Alternator leads leave an engine's fan housing through a notch in its cast rim. This part closes the notch and keeps the leads off the metal.

- Notch: 8 mm deep, open to the front, 28 mm wide at its mouth and 27 mm at its floor. The rim is curved, 200 mm across outside, and 3.5 mm thick at its edge, 4.1 mm at the notch's floor. The fan cover, a drum as wide as the rim with a wall of 2.5 mm, closes the front with its flat edge.
- The leads lie side by side, centred 3.5 mm above the floor. From the notch's middle: twisted pairs of 2.2 to 2.3 mm at -10.4, 1.4 and 3.9 mm; phase leads of 2.4 to 2.5 mm at -7.2, -4.3 and -1.4 mm; charge leads of 2.0 to 2.1 mm at 6.4 and 8.9 mm.
- The leads are laid first, with their plugs already on.
- Each must be gripped, as the engine shakes.
- Heat, oil and petrol vapour.
- 30,000 a year.

No plug would pass a hole of 2 mm, so the part has to go on over leads that already lie in place. Each lead or pair gets its own hole, with a slit 1.1 mm wide that opens toward the notch's floor. The slit is narrower than any lead: rubber lets them snap in and then keeps them.

The holes measure 2.3, 2.1 and 1.9 mm, so each squeezes its lead by 0.1 to 0.2 mm. One common hole would grip the thick leads and leave the thin ones to rub.

The body is 27.6 mm wide. It enters the notch's mouth freely and is pinched by about half a millimetre at the floor. Lips inside and outside stand 4.5 mm apart, straddle the rim and overlap the notch's sides, so it cannot be pulled through. It is 8 mm high, flush with the rim, and the cover shuts it in.

Fluororubber stands the heat, oil and petrol. It is pressed from a charge, with one side core for all eight slit holes.

The part in build123d (millimetres):

```python
"""Lead grommet. It fills the notch in the cast rim of the crankcase; drawn on +x, with the rim's axis on y, the notch's floor at y = -41 and its open front toward -y. The leads' places count along z."""

import math
from build123d import *

def polar(r, angle, at=(0, 0)):
    return at[0] + r * math.cos(math.radians(angle)), at[1] + r * math.sin(math.radians(angle))


WAYS = {"X": Vector(1, 0, 0), "Y": Vector(0, 1, 0), "Z": Vector(0, 0, 1)}
PLANES = {"X": Plane.YZ, "Y": Plane.XZ, "Z": Plane.XY}  # a sketch across X is drawn in (y, z), across Y in (x, z), across Z in (x, y)
FAR = 300  # beyond the housing
CASE_Y = (-41, 48)
PHASES = {"U": 8, "V": 9, "W": 10}  # only the names count here
LEAD_NOTCH = 28
LEAD_LANES = {"pickup": -10.4, "U": -7.2, "V": -4.3, "W": -1.4, "control": 1.4, "exciter": 3.9, "charge a": 6.4, "charge b": 8.9}  # side by side; each thin pair is twisted
LEAD_GRIPS, LEAD_SLOT_Y, LEAD_SLIT = [(-8.6, 0.1, 2.3), (0.1, 5.2, 2.1), (5.2, 10.2, 1.9)], -44.5, 1.1  # the third figures are the holes for phase leads, twisted pairs and charge leads, which they squeeze by 0.1 to 0.2
FAN_COVER_D = 200
FAN_JOINT_Y = -49
FAN_RIM_T = 3.5


def outline(corners, r=0):
    """A sketch through corners (u, v) or (u, v, radius); r rounds those that name no radius."""
    spots, ends, edges = [Vector(c[0], c[1]) for c in corners], [], []
    for k, (here, corner) in enumerate(zip(spots, corners)):
        radius = corner[2] if len(corner) > 2 else r
        if radius <= 0:
            ends.append((here, None, here))
            continue
        back, on = (spots[k - 1] - here).normalized(), (spots[(k + 1) % len(spots)] - here).normalized()
        half = math.acos(back.dot(on)) / 2
        leg = radius / math.tan(half)
        ends.append((here + back * leg, here + (back + on).normalized() * (radius / math.sin(half) - radius), here + on * leg))
    for k, (start, middle, end) in enumerate(ends):
        if (start - ends[k - 1][2]).length > 1e-6:
            edges.append(Edge.make_line(ends[k - 1][2], start))
        if middle is not None:
            edges.append(Edge.make_three_point_arc(start, middle, end))
    return Face(Wire(edges))


def oblong(u0, v0, u1, v1, r=0):
    return outline([(u0, v0), (u1, v0), (u1, v1), (u0, v1)], r)


def tile(w, h, r=0, at=(0, 0)):
    return oblong(at[0] - w / 2, at[1] - h / 2, at[0] + w / 2, at[1] + h / 2, r)


def disc(d, at=(0, 0)):
    return Face(Wire.make_circle(d / 2, Plane(origin=(*at, 0))))


def sector(r0, r1, start, end):
    inner, outer = ([polar(r, a) for a in (start, (start + end) / 2, end)] for r in (r0, r1))
    return Face(Wire([Edge.make_line(inner[0], outer[0]), Edge.make_three_point_arc(*outer), Edge.make_line(outer[2], inner[2]), Edge.make_three_point_arc(*inner[::-1])]))


def laid(sketch, axis, at):
    return Pos(WAYS[axis] * at) * (PLANES[axis] * sketch)


def prisms(sketches, axis, start, end, draft=0):
    """Sketches extruded along an axis; with draft they narrow from start to end."""
    way, out = WAYS[axis] * (end - start), []
    for sketch in sketches if isinstance(sketches, list) else [sketches]:
        solid = Solid.extrude(laid(sketch, axis, start), way)
        if draft:
            walls = [f for f in solid.faces() if abs(f.normal_at().dot(WAYS[axis])) < 0.5]
            solid = solid.draft(walls, Plane(WAYS[axis] * start, z_dir=way), draft)
        out.append(solid)
    return out


def pad(sketches, axis, start, end, draft=0):
    add(prisms(sketches, axis, start, end, draft))


def pocket(sketches, axis, start, end, draft=0):
    add(prisms(sketches, axis, start, end, draft), mode=Mode.SUBTRACT)


def lead_size(lane):
    return LEAD_GRIPS[0 if lane in PHASES else 2 if "charge" in lane else 1][2]


def lead_slots():
    """A hole for each lead or pair, slit toward the crankcase, so that the grommet is pushed on over the laid leads."""
    return [(disc(lead_size(lane), (LEAD_SLOT_Y, off)) + oblong(LEAD_SLOT_Y, off - LEAD_SLIT / 2, CASE_Y[0], off + LEAD_SLIT / 2)).face() for lane, off in LEAD_LANES.items()]


r, half = FAN_COVER_D / 2, math.degrees(LEAD_NOTCH / FAN_COVER_D)
with BuildPart() as p:
    pad((sector(r - FAN_RIM_T - 2, r + 2, -20, 20) & tile(FAR, LEAD_NOTCH - 0.4)).face(), "Y", FAN_JOINT_Y, CASE_Y[0])
    pad(sector(r + 0.4, r + 2.2, -half - 1.5, half + 1.5), "Y", FAN_JOINT_Y, CASE_Y[0])
    pad(sector(r - FAN_RIM_T - 2.4, r - FAN_RIM_T - 0.6, -half - 1.5, half + 1.5), "Y", FAN_JOINT_Y, CASE_Y[0] - 1)
    pocket(lead_slots(), "X", r + 3, r - 10)

result = p.part
```
